At the front of a wooden toy car, nine upright fins form a bumper. This sloping plate covers them and joins them into one unit.
- Datum: u is measured up the slope from the front axle, so the nose is negative; y from the car's middle.
- Fins: 3 mm thick, at y = 0, ±13.1, ±26.2, ±39.3 and ±52.4. Their upper edges run from u = −44 to −14, and each has a tab at u = −37.5 to −22, 3 mm high.
- The front wheels turn outside y = ±62.5.
- The car, at 1.13 kg (0.2 kg of it a load on the roof) and 0.46 m/s, runs into chair legs: 0.12 J, anywhere along the front.
- Children handle it, so no sharp outer corners.
- It holds without glue. 10,000 a year.

A chair leg may strike a single fin, and a lone 3 mm fin would be knocked sideways. The plate ties all nine together, so they share the blow. How well they stand 0.12 J is to be tested.

It is laser-cut from 3 mm plywood, the same thickness as the tabs are high, so these end flush with its face. Nine slots, each 15.4 × 2.9 mm, are 0.1 mm smaller than the tabs and hold them by friction.

The plate runs from u = −45.5 to −14, 1.5 mm ahead of the fins' upper edges, so that it meets an obstacle there before they do. It is 122 mm wide, which covers the outer fins and leaves 1.5 mm to the wheels. The two front corners are cut off at 45° over 7.5 mm: they would be the sharpest points in a child's hand and the first to splinter.

The model, in CadQuery:

```python
"""Nose plate."""

import cadquery as cq

T = 3  # plywood
FIT = 0.1  # slots are so much smaller than their tabs; T and the kerf are set to each batch of sheet
LEG_HALF = 61
FIN_PITCH = 13.1
FIN_Y = [k * FIN_PITCH for k in range(-4, 5)]
NOSE_U = (-45.5, -14)
NOSE_TAB = (-37.5, -22)
NOSE_CORNER = 7.5


def mortise(sketch, xs, ys):
    """A slot that grips a tab all round."""
    x = sum(xs) / 2
    return sketch.pushPoints([(x, y) for y in ys]).rect(xs[1] - xs[0] - FIT, T - FIT)


(a, b), c = NOSE_U, NOSE_CORNER
outline = (
    cq.Workplane("XY")
    .polyline([(a, c - LEG_HALF), (a + c, -LEG_HALF), (b, -LEG_HALF), (b, LEG_HALF), (a + c, LEG_HALF), (a, LEG_HALF - c)])
    .close()
)
plate = mortise(outline, NOSE_TAB, FIN_Y).extrude(T)

result = plate
```
